A fan blows out of a panel through an opening 354 mm across, and needs a guard against fingers while it is serviced. A 12.5 mm ball must not pass.

The guard lies on a flat steel spider with eight arms, 45° apart, that starts at the motor in the middle. Four arms end at a radius of 190, the others reach farther. The motor, 132 in diameter, projects through the guard's centre and must come out without removing it. The spider's face is 5 in front of the panel.

The fan moves about 1,500 m³/h and has little pressure to spare, so block as little of the opening as you can. It is used indoors in dry air, and a hand may lean on it. Four per cooler make 2,400 a year.

Wire blocks less air than a punched plate, and a single spiral has only two ends to finish, where separate rings would each need closing. The guard is 2.5 mm mild steel wire, coiled flat, resistance-welded to the spider at every arm it crosses, and powder-coated with it.

The spiral begins with a half turn of radius 69.5 centred on the fan's axis. Another 23 follow, with radii from 72 to 182, each 5 larger than the last. Their centres alternate 2.5 to either side of the axis, so each half runs smoothly into the next and the bender needs only constant radii. Successive turns are 10 apart, closing to 5 at the inner end, which leaves gaps of up to 7.5 and blocks a quarter of the area.

The innermost wire clears the motor by 2.2 at its closest. Because a spiral is not round, the gap would grow to 12.2 on one side if it began with the half turn of radius 72. That would stop the ball by only 0.3, and would not stop a finger: the 12 mm test finger would pass with 0.2 to spare, and the blades turn about 18 behind the wire. The half turn of radius 69.5 fills this place. It clears the motor by 2.2 all along and leaves no gap above 7.5, which stops the ball by 5. The outer turn covers the edge of the 354 opening or comes within 1.3 of it.

The part in OpenSCAD (millimetres):

```openscad
// Fan guard. A spiral of half turns, each wider than the last.

$fn = 96;

GUARD_WIRE = 2.5;
GUARD_PITCH = 10;
GUARD_RADII = [for (k = [0:22]) 72 + GUARD_PITCH / 2 * k];

wire_sides = $fn / 2;
arc_steps = 1.25 * $fn;  // steps in each half turn

first = GUARD_RADII[0] - GUARD_PITCH / 4;  // radius of the first half turn, which keeps fingers out beside the motor

// Half turns as [center x, radius, start angle], all counterclockwise
path = concat(
    [[0, first, 180]],
    [for (k = [0:len(GUARD_RADII) - 1])
        let (side = k % 2 == 0 ? 1 : -1)
        [-side * GUARD_PITCH / 4, GUARD_RADII[k], side > 0 ? 0 : 180]]
);

// Section of the wire at an angle along a half turn
function wire_ring(center, radius, angle) = [
    for (j = [0:wire_sides - 1])
        let (
            t = 360 * j / wire_sides,
            r = radius + GUARD_WIRE / 2 * cos(t)
        )
        [center + r * cos(angle), r * sin(angle), GUARD_WIRE / 2 * sin(t)]
];

module sweep_rings(rings) {
    n = len(rings[0]);
    last = len(rings) - 1;

    polyhedron(
        points = [for (ring = rings) for (p = ring) p],
        faces = concat(
            [[for (j = [0:n - 1]) n - 1 - j]],
            [for (i = [0:last - 1]) for (j = [0:n - 1])
                let (next = (j + 1) % n)
                [i * n + j, i * n + next, (i + 1) * n + next, (i + 1) * n + j]],
            [[for (j = [0:n - 1]) last * n + j]]
        ),
        convexity = 10
    );
}

// Neighbouring half turns share the ring where they meet
sweep_rings([
    for (k = [0:len(path) - 1])
        for (i = [(k == 0 ? 0 : 1):arc_steps])
            wire_ring(path[k][0], path[k][1], path[k][2] + 180 * i / arc_steps)
]);
```
